- Lid over the fuses and positive terminals of a drone's lift supply, up to 51 V and hundreds of amps.
- Datum: the line of the seven lead centres, at its middle, on the box's top face. x runs toward the box's front, y across.
- Leads: up to 6 mm across, rising upright at 15 mm pitch, from y −45 to y 45. A fixed bridge behind the datum line closes round their rear half.
- Box: outer front face at x 50, sides at y ±70.
- Two M3 threaded inserts at x 11.5, y ±64.
- The highest live part is 4 mm below the top face.
- The lid must come off with all leads connected. Fuses should be checked without opening it.
- It must not feed a fire.
- 60 a year.

To lift off past connected leads, the lid can only go round half of each one. Its rear edge therefore lies on the line of lead centres, with seven half-round notches of 7 mm diameter. The bridge closes the other half, and 8 mm of sheet stays between neighbouring notches.

The plate is 50 × 140 mm, flush with the box's front and sides, with 4 mm corners. At 2 mm thick it sits flat on the rim, 4 mm above the nearest live part. Two 3.4 mm holes take M3 screws.

Flame-retardant polycarbonate answers the fire demand. It is clear, so the fuses can be seen, and tough enough for a dropped tool.

With no bends or ribs, it is one flat outline cut from sheet, with no tooling.

The part in OpenSCAD (millimetres):

```openscad
/* Bus cover, over the fuses. Its notches are open, so it comes off with the leads in place.
   The brief's datum, on the line of lead centres, is at x = -457.5 here; the underside is z = 0 */

$fn = 96;

SIDES = [1, -1];
CLEARANCE = 3.4;  // hole for each M3 screw
INSERT_BOSS = 10;
BUS_BAR_X = -416;
BUS_PITCH = 15;
LINK_PITCH = 30;
BUS_FRONT = -407.5;
BUS_HALF = 70;
BUS_WALL = 2;
LUG_RISE = 11.5;
FEED_WIRE = 6;
CORNER = 4;

// Of the posts at the far ends of the fuses and current sensors.
link_x = BUS_BAR_X - LINK_PITCH;

// Of the terminals' barrels, and so of the leads.
lug_x = link_x - LUG_RISE;

module cut_out(x, y, length, width, radius) {
    translate([x, y])
        offset(r = radius)
            square([length - 2 * radius, width - 2 * radius], center = true);
}

// On bosses inside the box's side walls.
module bus_cover_screws() {
    for (side = SIDES)
        translate([link_x, side * (BUS_HALF - INSERT_BOSS / 2 - 1)])
            circle(d = CLEARANCE);
}

module lead_notches() {
    for (k = [-3 : 3])
        translate([lug_x, k * BUS_PITCH])
            circle(d = FEED_WIRE + 1);
}

linear_extrude(BUS_WALL)
    difference() {
        cut_out((lug_x + BUS_FRONT) / 2, 0, BUS_FRONT - lug_x, 2 * BUS_HALF, CORNER);
        lead_notches();
        bus_cover_screws();
    }
```
